- Closes the top of a cast box at the back of a robot's turret. A fitter opens it to reach a zero-setting hole in the box floor.
- Datum: centre of the box's machined rim.
- Rim: flat, 146 mm along x and 180 mm along y outside, around an opening of 122 × 156 mm.
- M4 threads in the rim at x ±67, y ±84.
- A taller housing stands beside the rim, its wall at y = −92.
- A fitter may lean on it with one hand, 200 N in the middle.
- Cardboard dust, indoors; no water.
- One per robot, 300 robots a year.

With a flat rim and nothing to clear above, a plain sheet is enough: DC01, laser cut, tumbled so that hands meet no sharp edge, and powder coated.

The outline follows the rim at 146 × 180 mm with 4 mm corners. It covers the full 12 mm land and keeps 2 mm from the neighbouring wall.

Thickness comes from the leaning hand. For 3 mm steel, the plate stiffness E·t³/10.9 is about 0.52 × 10⁶ N·mm. So 200 N in the middle of the opening bends it by 0.0143 × 200 × 122² / 0.52 × 10⁶ = 0.08 mm. That needs no stiffening folds.

Four 4.5 mm holes leave play for the M4 screws. There is no gasket, so the joint stops dust from settling in but isn't tight.

The model, in CadQuery:

```python
"""Turret lid."""

import cadquery as cq

SHEET = 3
CLEAR = {3: 3.4, 4: 4.5, 5: 5.5, 6: 6.6, 8: 9, 10: 11, 14: 15.5, 16: 18}
LID_L = 146
LID_W = 180
TURRET_LID_SCREWS = [(a * (LID_L / 2 - 6), b * (LID_W / 2 - 6)) for a in (1, -1) for b in (1, -1)]


result = (
    cq.Workplane("XY")
    .box(LID_L, LID_W, SHEET, centered=(True, True, False))
    .edges("|Z")
    .fillet(4)
    .cut(cq.Workplane("XY").pushPoints(TURRET_LID_SCREWS).circle(CLEAR[4] / 2).extrude(SHEET))
)
```
